One turn of a knob must move two probe carriages apart by equal amounts, through a right-hand nut on the right and a left-hand nut on the left, both Tr 12 x 3. Measured from the bridge's middle, each 20 mm nut works between 27 and 83 mm; 6 x 19 x 6 bearings start at 90 mm on the right and fill both ends of a 22 mm block that starts at 90 mm on the left, and a drag screw bears on a 6 mm journal at 101 mm on the right. The knob's hub has a 6 mm bore and takes 9 mm of shaft from 112 mm on the left, held by a set screw 5.5 mm in; it passes up to 0.35 N m before it slips. Hands can touch the thread; 10 a year.

Equal and opposite travel comes from cutting both threads on one bar, so nothing can slip between the halves. I turn it from C45, 224.5 mm long, tumble it because hands reach its crests, and blacken it against rust.

The threads run from 5 to 87 mm on each side, past both ends of the nuts' travel. Each end is chamfered 1.8 mm down to the 8.4 mm neck, below the 8.5 mm root, so the ridge runs out without a feather edge.

At 90 mm on either side the neck steps down to 6 mm. That shoulder meets only the bearing's inner ring. The right journal goes on to 103.5 mm, under the drag screw.

The knob's end is 5.98 mm, a slip fit, with a flat 0.5 mm deep for the set screw. Taken as 5.5 mm round, it sees about 11 MPa of shear at 0.35 N m.

The model, in FreeCAD:

```python
"""Spacing screw. Right-handed toward +z and left-handed toward the knob, so that the carriages part evenly."""

import math
import FreeCAD as App
import Part
from FreeCAD import Vector

LEAD = 0.5  # chamfer on bores and shaft ends
SLIP = 0.02  # comes off a shaft that slips into its bore
FLAT_DEPTH, FLAT_L = 0.5, 7  # flats for set screws
KNOB_BORE = 6
KNOB_SCREW = 5.5
KNOB_REACH = 9
BLOCK_X = 101
BLOCK_T = 22
SPAN = BLOCK_X - BLOCK_T / 2
SCREW_D, SCREW_PITCH, SCREW_ROOT, SCREW_TIP = 12, 3, 8.5, 1.05  # Tr 12 x 3, right and left hand
SCREW_NECK, SCREW_MIDDLE, SCREW_END = 8.4, 5, 87
SCREW_CHAMFER = (SCREW_D - SCREW_NECK) / 2  # each thread's ends, down to the neck
SCREW_BEARING = (6, 19, 6, 10.2)  # 626
TAIL_L = 13.5


def turned(*outline):
    """A body of revolution about z, from its outline of (diameter, z)."""
    points = [Vector(0, d / 2, z) for d, z in outline]
    section = Part.Face(Part.makePolygon(points + points[:1]))
    return Part.makeSolid(section.revolve(Vector(0, 0, 0), Vector(0, 0, 1), 360))


def flat(shaft, d, z, depth=FLAT_DEPTH):
    """A set screw's flat on the +x side of a shaft."""
    return shaft.cut(Part.makeBox(d / 2 + depth, 2 * d, FLAT_L, Vector(d / 2 - depth, -d, z - FLAT_L / 2)))


def thread_blank(d, z0, z1, bevel):
    """Both ends are chamfered to below the root, so that the ridge runs out with no feather edge."""
    return (d - 2 * bevel, z0), (d, z0 + bevel), (d, z1 - bevel), (d - 2 * bevel, z1)


def helix_groove(root, crest, tip, angle, pitch, first, turns, left=False):
    """A thread's groove, tip wide at its root; its middle crosses +x at z = first and at each pitch after."""
    past = (crest + 0.4) / 2
    flank = tip / 2 + (past - root / 2) * math.tan(math.radians(angle / 2))
    section = Part.makePolygon([
        Vector(root / 2, 0, -tip / 2),
        Vector(root / 2, 0, tip / 2),
        Vector(past, 0, flank),
        Vector(past, 0, -flank),
        Vector(root / 2, 0, -tip / 2),
    ])
    helix = Part.Wire(Part.makeLongHelix(pitch, turns * pitch, root / 2, 0, left).Edges)
    groove = helix.makePipeShell([section], True, True, 1)
    if groove.Volume < 0:
        groove.reverse()
    return groove.translated(Vector(0, 0, first))


SCREW_TURNS = math.ceil((SCREW_END - SCREW_MIDDLE) / SCREW_PITCH) + 1
SCREW_FIRST = SCREW_MIDDLE - SCREW_PITCH / 2  # where the right-hand groove begins

journal, spigot, outer, tail = SCREW_BEARING[0], KNOB_BORE - SLIP, -SPAN - BLOCK_T, SPAN + TAIL_L
knob_end = outer - KNOB_REACH
screw = turned(
    (0, knob_end), (spigot - 2 * LEAD, knob_end), (spigot, knob_end + LEAD), (spigot, outer + LEAD),
    (journal, outer + LEAD), (journal, -SPAN), (SCREW_NECK, -SPAN),
    *thread_blank(SCREW_D, -SCREW_END, -SCREW_MIDDLE, SCREW_CHAMFER),
    *thread_blank(SCREW_D, SCREW_MIDDLE, SCREW_END, SCREW_CHAMFER),
    (SCREW_NECK, SPAN), (journal, SPAN), (journal, tail - LEAD), (journal - 2 * LEAD, tail), (0, tail),
)
screw = screw.cut(helix_groove(SCREW_ROOT, SCREW_D, SCREW_TIP, 30, SCREW_PITCH, SCREW_FIRST, SCREW_TURNS))
screw = screw.cut(helix_groove(SCREW_ROOT, SCREW_D, SCREW_TIP, 30, SCREW_PITCH,
                               -SCREW_FIRST - SCREW_TURNS * SCREW_PITCH, SCREW_TURNS, left=True))
screw = flat(screw, KNOB_BORE, outer - KNOB_SCREW)

result = screw
Part.show(result)
```
